Drive the weapon arm's gear from its gearmotor, 2.4 to 1.

- The gear has module 2, 24 teeth, a pressure angle of 20° and herringbone teeth at 30°. It is 13 wide, from x 2.5 to 15.5, with the teeth's apex in the middle.
- The axes are 34.8 mm apart.
- You are driven by an aluminium hexagon, 9.525 across flats, which also reaches from x 2.5 to 15.5.
- A wall ends at x 2, and the flange of a bush starts at x 16. Both ends of the shaft are supported.

A slip clutch limits the gear to 5 N m, which is 208 N at the teeth. The arm swings back and forth through 188° at up to 700°/s, in short strokes, and the gears run open in dust. We build two robots a year; a spare should be cheap to make.

A ratio of 2.4 against 24 teeth gives 10 teeth. So few would be undercut at the root, so I shift the profile outward by 0.4 of the module. That moves the axes from 34 to 34.8 mm apart, exactly what is there.

Herringbone teeth need no thrust bearing, but no cutter can easily reach them on such a small pinion. Sintering in PA12 forms them without supports, and nylon tolerates dry, dusty running. A tooth is 3.2 mm thick at its root, and the load acts up to 3.8 mm above that. With all 208 N on one tooth, 6 × 208 × 3.8 / (13 × 3.2²) is about 36 MPa; sintered PA12 breaks at about 48 MPa. That third to spare is too little to rely on: the roots are drawn as sharp corners, where cracks start, and every stroke loads them again. They must get a fillet of 0.5 mm, which the gear's tips just clear, and the pinion must then outlast a few hundred slips of the clutch on the bench before it fights.

The teeth are as wide as the gear's, which leaves 0.5 mm to the wall and to the bush. The hexagonal bore is 9.725 across flats, 0.2 over the driver, so the pinion slips on without fitting or glue. From the hexagon's corners to the tooth roots 2.7 mm of nylon remain. The wall and the bush keep it in place endwise, so it has no hub or screw.

CAD program (FreeCAD, mm):

```python
"""Arm pinion. It turns about z, which is the brief's x."""

from math import acos, cos, degrees, pi, radians, sin, tan

import FreeCAD as App
import Part
from FreeCAD import Vector

FIT = 0.2
SLEEVE_AF = 9.525
HELIX = 30
PRESSURE_ANGLE = 20
BACKLASH = 0.25
ARM_IN = 18
ARM_MODULE = 2
ARM_PINION_TEETH = 10
PINION_SHIFT = 0.4
ARM_GEAR_X = (2.5, 15.5)


def polar(r, angle):
    return Vector(r * cos(radians(angle)), r * sin(radians(angle)), 0)


def hexagon(af):
    r = af / 2 / cos(radians(30))
    return Part.Face(Part.makePolygon([polar(r, 60 * k) for k in range(6)] + [polar(r, 0)]))


def involute(module, teeth, shift=0, first=0):
    """A gear's section, with a tooth at the angle first."""
    pitch, alpha = module * teeth / 2, radians(PRESSURE_ANGLE)
    base, root, tip = pitch * cos(alpha), pitch - module * (1.25 - shift), pitch + module * (1 + shift / 2)
    thick = module * (pi / 2 + 2 * shift * tan(alpha)) - BACKLASH / 2

    def half(r):
        roll = acos(min(base / r, 1))
        return degrees(thick / 2 / pitch + tan(alpha) - alpha - tan(roll) + roll)

    foot = base if base > root + 0.5 * module else root
    flank = (foot, (max(base, root) + tip) / 2, tip)
    edges = []
    for k in range(teeth):
        a = first + 360 * k / teeth
        up = [polar(r, a - half(r)) for r in flank]
        down = [polar(r, a + half(r)) for r in reversed(flank)]
        start, end = polar(root, a - half(root)), polar(root, a + half(root))
        if foot > root:
            edges.append(Part.LineSegment(start, up[0]).toShape())
        edges.append(Part.Arc(*up).toShape())
        edges.append(Part.LineSegment(up[-1], down[0]).toShape())
        edges.append(Part.Arc(*down).toShape())
        if foot > root:
            edges.append(Part.LineSegment(down[-1], end).toShape())
        edges.append(Part.LineSegment(end, polar(root, a + 360 / teeth - half(root))).toShape())
    return Part.Wire(edges)


def herringbone(module, teeth, span, hand, shift=0, first=0):
    half, middle = (span[1] - span[0]) / 2, (span[0] + span[1]) / 2
    lead = pi * module * teeth / tan(radians(HELIX))
    spine = Part.Wire([Part.makeLine(Vector(0, 0, 0), Vector(0, 0, half))])
    helix = Part.makeHelix(lead, half, 1, 0, hand < 0)
    sweep = Part.BRepOffsetAPI.MakePipeShell(spine)
    sweep.setAuxiliarySpine(helix, False, 0)
    sweep.add(involute(module, teeth, shift, first))
    sweep.build()
    sweep.makeSolid()
    upper = sweep.shape()
    lower = upper.mirror(Vector(0, 0, 0), Vector(0, 0, 1))
    return upper.fuse(lower).translated(Vector(0, 0, middle))


pinion = herringbone(ARM_MODULE, ARM_PINION_TEETH, ARM_GEAR_X, -1, PINION_SHIFT)
result = pinion.cut(hexagon(SLEEVE_AF + FIT).extrude(Vector(0, 0, ARM_IN)))
Part.show(result)
```
